Every slot of a small motor's stator needs insulation between the copper and the steel. Supply is 220 V from an inverter; the winding is class F (155 °C) and is varnished after assembly.

The slot runs 72 mm through the core. Measured from the motor's axis, its straight sides start at radius 18.3, 4.2 apart, and spread at 10 degrees each to a round bottom of radius 3.1 that ends at 27.3. A separate wedge closes the slot toward the bore. It sits inside the liner and must overlap it. Wires are pulled in past the liner's edges and bend sharply where they leave the core. Every tenth of a millimetre costs copper room.

72,000 a year, 18 to a motor.

Aramid paper stands class F heat and soaks up the varnish that finally holds it. At 0.2 mm it takes little room from the copper.

A strip is cut and formed hot into a U that matches the round bottom, so it lies against the steel without a fold that wires could catch. The legs run 5.4 mm along the slot's sides from the end of the bend, which brings them almost to the start of the slot. The wedge can then lap them on both sides, leaving no bare steel between the two.

The liner is 76 long: it stands 2 mm out of the core at each end. The wires bend over paper there and not over the stamped edge, which would cut their enamel.

The model, in CadQuery:

```python
"""Slot liner."""

from math import cos, radians, sin
import cadquery as cq

STACK = 72
SLOTS, TOOTH = 18, 2.2
SLOT_OUT = 27.3
SLOT_ANGLE = radians(180 / SLOTS)
SLOT_CENTRE = (SLOT_OUT + TOOTH / 2) / (1 + sin(SLOT_ANGLE))
SLOT_R = SLOT_OUT - SLOT_CENTRE
LINER, LINER_LEG, CUFF = 0.2, 5.4, 2  # slot liners
LINER_FORM = (SLOT_CENTRE, SLOT_R, LINER, LINER_LEG, 1)


def flank(centre, r, along=0):
    """Where a round of radius r at centre meets a line parallel to a slot's side, or so far along that line."""
    return centre - r * sin(SLOT_ANGLE) + along * cos(SLOT_ANGLE), r * cos(SLOT_ANGLE) + along * sin(SLOT_ANGLE)


def make_lining(centre, outside, thick, leg, way):
    """A strip formed to a U in a slot; its bend lies outward (way 1) or toward the bore (-1)."""
    inside = outside - thick
    (x, y), (u, v) = flank(centre, outside), flank(centre, outside, -way * leg)
    (xi, yi), (ui, vi) = flank(centre, inside), flank(centre, inside, -way * leg)
    return (
        cq.Workplane("XY", origin=(0, 0, -CUFF))
        .moveTo(u, -v)
        .lineTo(x, -y)
        .threePointArc((centre + way * outside, 0), (x, y))
        .lineTo(u, v)
        .lineTo(ui, vi)
        .lineTo(xi, yi)
        .threePointArc((centre + way * inside, 0), (xi, -yi))
        .lineTo(ui, -vi)
        .close()
        .extrude(STACK + 2 * CUFF)
    )


result = make_lining(*LINER_FORM)
```
